- Fixed lower jaw of a toy dinosaur; the skull above it bites. It houses the sensor that sees a hand ahead.
- Datum: the skull's hinge axis; x rearward, y up, z from the middle.
- A 3 mm hinge pin passes through it. On each side there is room for it between z 24.4 (skull) and 27.8 (cap).
- The shut skull's cheek edge lies at y −1.7.
- A mouth floor closes it from above, and the floor's smoked band closes the front over the chin. Its bosses for tapping screws 2.3 × 8, with 4.4 mm heads, are at x −34.5, z ±11, faces at y −15. The floor's tongue, 9.2 wide with its underside at y −6, enters the neck and stops the jaw from turning up. Under it the neck leaves 1.8 mm for the leads.
- The throat rises behind the jaw and stops it from turning down. The middle of its front follows a line from x −0.2, y −28.3 up to x −10.6, y −7.3, along which the throat narrows from 37.4 to 33.2 mm.
- Circuit board: 24 × 10.4 × 1.2 mm, upright, rear face at x −43.5, lower edge at y −16, but 1 mm higher beyond z ±8.1, where it is held. Its receiver, 6.8 mm wide, must be shielded from lamps on both sides and look out through the chin.
- Silver outside; dropped from 0.9 m in a 362 g toy. 100,000 a year.

A closed chin with an open top suits one ABS injection moulding, 1.8 mm thick, 1.4 at the chin, which is set back, and sprayed silver outside. Only the hinge holes lie across the mould's opening, and two slides form them.

Round ears of 12.6 mm carry 3.2 mm holes for the pin, with bevels that lead it in. The rim stands at y −3.5, which leaves 1.8 mm under the skull's edge.

The pin alone would let the jaw swing. Upward, the floor's tongue is the key. Two ribs at z ±3.6 stand directly under it, and the tongue cannot bend away when the chin is hit from below. Downward, the tongue has 1.8 mm of play in the neck, so the notch in the jaw's rear edge is the stop: it lies 0.25 mm off the throat.

Screws come from below through 5 mm wells, with 1.6 mm of plastic under each head. Notched ribs take the board's lower edge. Two screening ribs, 1 mm thick and 7.8 mm apart, leave 0.5 mm on each side of the receiver and stand between it and the lamps. In the toy's orange ABS they would not shield it, because 1 mm of that lets infrared through. The jaw's ABS is therefore coloured with carbon black, which stops infrared, as many black dyes do not. The silver hides it, though a deep scratch shows black. Above the chin, the ribs' front edges reach to 0.2 to 0.3 mm from the floor's band. If they ended 0.6 mm further back, about 0.9 mm would stay open, and more of the light reflected there would come round. Some light can still pass through the 0.2 to 0.3 mm left, which the floor needs to go in, and through the band itself. The chin has a notch 3.6 mm wide in front of it.

The part in CadQuery (millimetres):

```python
"""Jaw. The silver lower jaw with its two tusks. Its ears take the hinge pin, and its notch bears on the throat.

Drawn where it sits in the toy: X rearward, Y the height over the floor, Z from the middle. The hinge's axis lies at x -63.5, y 123.
"""

import math
import cadquery as cq

WALL = 1.8
DRAFT = 1  # degrees
SLOPE = math.tan(math.radians(DRAFT))
CLEAR_D = 2.5
WELL_D = 5
SEAT = 1.6  # plastic under a screw's head
RIB = 1.2
BOARD_T = 1.2
NECK_LEAN = 18
THROAT = (-63.9, 83.3)  # origin of the rows in PLATES, which run up along the neck's lean
PLATES = [(-19, 1.4, 19.6, 32), (-17.2, -1, 21.3, 32), (-1.6, 0.7, 20.4, 30), (0, -0.2, 21, 30), (9.4, 2.3, 19.6, 28), (10.8, 3.7, 18.7, 28),
          (34, 0.3, 16.6, 19)]  # up, front, half width, widest line
HINGE = (-63.5, 123)
HINGE_BORE_D = 3.2
JAW = [(-117.9, 132, 132, 0, 132, 2, 3), (-117, 116, 148, 7.5, 132, 2, 3), (-115.3, 109.3, 154, 14, 132, 2, 3.4), (-111.8, 105, 158, 21.2, 132, 2, 3.7),
       (-104, 101.7, 160, 27.3, 132, 2, 4.1),
       (-92, 100.3, 160, 28.5, 132, 2, 4.3), (-78, 101.7, 160, 27.7, 132, 2, 4.4), (-55, 108, 156, 27.6, 132, 2, 4.4)]
JAW_RIM_Y, CHIN_Y, CHIN_X = 119.5, 114.5, -112.3
JAW_SIDE = [(-125, CHIN_Y), (CHIN_X, CHIN_Y), (-111, 121), (-109, 126.5), (-106.8, 130.7), (-105.3, 130.7), (-101.3, JAW_RIM_Y), (-70.3, JAW_RIM_Y), (-69.2, 125.2),
            (-61.6, 125.2), (-62.4, 112),
            (-64, 108.5), (-68, 95), (-125, 95)]
CHIN, CHIN_STEP = [(CHIN_X, 115.5), (-111.2, 111.7), (-108.6, 108), (-102.5, 103.8), (-94, 99.8), (-94, 95), (-125, 95), (-125, 115.5)], 0.4  # set back from the tusks' line
JAW_WINDOW = (-120, -113, CHIN_Y - 1.4, 120, -1.8, 1.8, 0)  # lower half of the infrared window
EAR_D = 12.6
FLOOR_TONGUE_T = 2.2
FLOOR_SCREWS = [(-98, s * 11) for s in (-1, 1)]  # x and z
FLOOR_BOSS_Y = 108
RECEIVER = (6.8, 3, 3.2)  # the body of the infrared receiver, Vishay Heimdall
SHROUD = [(-117, 100), (-108.3, 100), (-108.6, 117.7), (-114.9, 117.7), (-115, 114.4), (-117, 114.4)]  # two ribs, opaque with carbon black, screen it from its lamps
SHROUD_T = 1
SHROUD_Z = RECEIVER[0] / 2 + 0.5 + SHROUD_T / 2
KEY_RIB_X, KEY_RIB_Z, KEY_Y = (-84, -75), 3.6, JAW_RIM_Y - 0.3 - FLOOR_TONGUE_T  # two ribs stand under the floor's tongue, which keys the jaw to the neck
JAW_BOARD_X, JAW_BOARD_Y, JAW_BOARD_W = -107, (107, 117.4), 24


def glide(rows, count):
    """Rows at even steps on smooth curves through the given ones; an end row without width closes round."""
    steps = [math.hypot(b[0] - a[0], max(abs(v - u) for u, v in zip(a[1:4], b[1:4]))) ** 0.8 for a, b in zip(rows, rows[1:])]
    rates = [[(v - u) / h for u, v in zip(a, b)] for a, b, h in zip(rows, rows[1:], steps)]
    slopes = [[(p * k + q * h) / (h + k) if p * q > 0 else 0 for p, q in zip(a, b)] for a, b, h, k in zip(rates, rates[1:], steps, steps[1:])]
    ends = [[0, *(1.15 * v for v in rates[k][1:4]), 0, 0, 0] if rows[k][3] == 0 else rates[k] for k in (0, -1)]
    slopes, run, out = [ends[0], *slopes, ends[1]], [sum(steps[:i]) for i in range(len(rows))], []
    first, last = 0.12 * steps[0] * (rows[0][3] == 0), run[-1] - 0.12 * steps[-1] * (rows[-1][3] == 0)
    for i in range(count):
        s = first + (last - first) * i / (count - 1)
        k = min(sum(r <= s for r in run), len(steps)) - 1
        t, h = (s - run[k]) / steps[k], steps[k]
        out.append([(1 + 2 * t) * (1 - t) ** 2 * a + t * (1 - t) ** 2 * h * p + t * t * (3 - 2 * t) * b + t * t * (t - 1) * h * q
                    for a, b, p, q in zip(rows[k], rows[k + 1], slopes[k], slopes[k + 1])])
    return out


def body(rows, wall=0.0, count=16, around=24, flare=0.0):
    """A smooth solid along X through rows (x, low, high, half width, height of the widest line, fullness above, fullness below).
    Fullness 2 is an ellipse. wall gives the room inside; flare gives its flanks draft from the widest line."""
    grid = []
    for x, low, high, half, widest, above, below in glide(rows, count):
        ring = []
        for k in range(around):
            c, s = -math.cos(2 * math.pi * k / around), math.sin(2 * math.pi * k / around)
            n, rise = (above, high - widest) if s > 0 else (below, widest - low)
            r = (abs(c) ** n + abs(s) ** n) ** (-1 / n)
            ring.append(cq.Vector(x, widest + rise * r * s, half * r * c * (1 - flare * abs(rise * r * s))))
        grid.append(ring)
    if wall:
        inward = lambda i, k: (grid[min(i + 1, count - 1)][k] - grid[max(i - 1, 0)][k]).cross(grid[i][(k + 1) % around] - grid[i][k - 1]).normalized()
        grid = [[p + inward(i, k) * wall for k, p in enumerate(ring)] for i, ring in enumerate(grid)]
        for i in (0, -1):
            x = sum(p.x for p in grid[i]) / around
            grid[i] = [cq.Vector(x, p.y, p.z) for p in grid[i]]
    rings = [cq.Wire.assembleEdges([cq.Edge.makeSpline(ring, periodic=True, parameters=list(range(around + 1)))]) for ring in grid]
    return cq.Workplane(obj=cq.Solid.makeLoft(rings))


def block(x0, x1, y0, y1, z0, z1, slope=SLOPE):
    """A box that narrows from z0 to z1."""
    length, width, less = x1 - x0, y1 - y0, 2 * slope * abs(z1 - z0)
    return (
        cq.Workplane("XY", origin=((x0 + x1) / 2, (y0 + y1) / 2, z0))
        .rect(length, width)
        .workplane(offset=z1 - z0)
        .rect(length - less, width - less)
        .loft(ruled=True)
    )


def post(at, d, z0, z1, slope=SLOPE):
    """A boss or a core pin, d across at z0, that narrows toward z1."""
    base, length = cq.Plane((*at, z0), (0.6, 0.8, 0), (0, 0, z1 - z0)), abs(z1 - z0)
    solid = cq.Solid.makeCone(d / 2, d / 2 - slope * length, length) if slope else cq.Solid.makeCylinder(d / 2, length)
    return cq.Workplane(obj=solid.moved(cq.Location(base)))


def polar(at, r, angle):
    return at[0] + r * math.cos(math.radians(angle)), at[1] + r * math.sin(math.radians(angle))


def rod(at, d, z0, z1):
    return post(at, d, z0, z1, 0)


def pillar(at, d, face, root):
    """A boss that is d across at its face and grows toward its root in the wall."""
    return post(at, d, face, root, -SLOPE)


def notched_rib(gap, face, floor, root):
    """A rib whose notch, gap wide and reaching from its face to floor, takes the edge of a board."""
    rib = block(-gap / 2 - 1.6, gap / 2 + 1.6, -RIB / 2, RIB / 2, face, root, -SLOPE)
    return rib.cut(block(-gap / 2, gap / 2, -2, 2, floor, face + (face - floor), 0))


def on_neck(up, back):
    return polar(polar(THROAT, up, 90 + NECK_LEAN), back, NECK_LEAN)


def along_y(x, z, solid):
    """A solid made about Z, stood upright at x."""
    return solid.rotate((0, 0, 0), (1, 0, 0), -90).translate((x, 0, z))


def plates(rows):
    """The throat plates, with straight bevels between them."""
    wires = []
    for up, front, half, widest in rows:
        angles = [k * math.pi / 12 for k in range(-8, 9)]
        points = [cq.Vector(*on_neck(up, widest - (widest - front) * math.cos(a)), half * math.sin(a)) for a in angles]
        bow = cq.Edge.makeSpline(points, parameters=list(range(17)))
        wires.append(cq.Wire.assembleEdges([bow, cq.Edge.makeLine(points[-1], points[0])]))
    return cq.Workplane(obj=cq.Solid.makeLoft(wires, True))


def jaw_hull(wall=0.0):
    return body(JAW, wall, count=20, around=32, flare=0.001)


def throat_notch():
    return plates([(up, front - 0.25, half + 0.25, widest) for up, front, half, widest in PLATES[-2:]])


def jaw_profile():
    """The jaw from the side: chin, tusk, rim and ear."""
    return (
        cq.Workplane("XY", origin=(0, 0, -60))
        .moveTo(*JAW_SIDE[0])
        .lineTo(*JAW_SIDE[1])
        .spline(JAW_SIDE[2:5], parameters=[0, 1, 2, 3], includeCurrent=True)  # the tusk's front
        .polyline(JAW_SIDE[5:], includeCurrent=True)
        .close()
        .extrude(120)
        .union(rod(HINGE, EAR_D, -60, 60))
    )


room = jaw_hull(WALL)
for x, z in FLOOR_SCREWS:
    room = room.cut(along_y(x, z, pillar((0, 0), WELL_D + 2.4, FLOOR_BOSS_Y, 95)))
for s in (-1, 1):
    board_rib = notched_rib(BOARD_T + 0.15, JAW_BOARD_Y[0] + 4, JAW_BOARD_Y[0] + 0.95, 95)
    room = room.cut(along_y(JAW_BOARD_X - BOARD_T / 2, s * (JAW_BOARD_W / 2 - 3), board_rib))
    room = room.cut(along_y(0, s * KEY_RIB_Z, block(*KEY_RIB_X, -RIB / 2, RIB / 2, KEY_Y, 95, -0.6 * SLOPE)))

chin = (
    cq.Workplane("XY", origin=(0, 0, -40))
    .moveTo(*CHIN[0])
    .spline(CHIN[1:5], parameters=[0, 1, 2, 3, 4], includeCurrent=True)
    .polyline(CHIN[5:], includeCurrent=True)
    .close()
    .extrude(80)
    .cut(jaw_hull(CHIN_STEP))
)
jaw = jaw_hull().cut(chin).cut(room).intersect(jaw_profile())

shroud_side = cq.Workplane("XY", origin=(0, 0, -9)).polyline(SHROUD).close().extrude(18)
shroud_hull = jaw_hull(WALL / 2)
for s in (-1, 1):
    shroud = along_y(0, s * SHROUD_Z, block(-130, -100, -SHROUD_T / 2, SHROUD_T / 2, 118, 99, -0.6 * SLOPE))
    jaw = jaw.union(shroud.intersect(shroud_side).intersect(shroud_hull))

jaw = jaw.cut(throat_notch()).cut(rod(HINGE, HINGE_BORE_D, -40, 40))
for s in (-1, 1):
    jaw = jaw.cut(post(HINGE, HINGE_BORE_D + 2, s * (JAW[-1][3] + 0.4), s * (JAW[-1][3] - 0.7), 1))
for x, z in FLOOR_SCREWS:
    jaw = jaw.cut(along_y(x, z, pillar((0, 0), WELL_D, FLOOR_BOSS_Y - SEAT, 95)))
    jaw = jaw.cut(along_y(x, z, rod((0, 0), CLEAR_D, 100, 115)))
jaw = jaw.cut(block(*JAW_WINDOW))

result = jaw
```
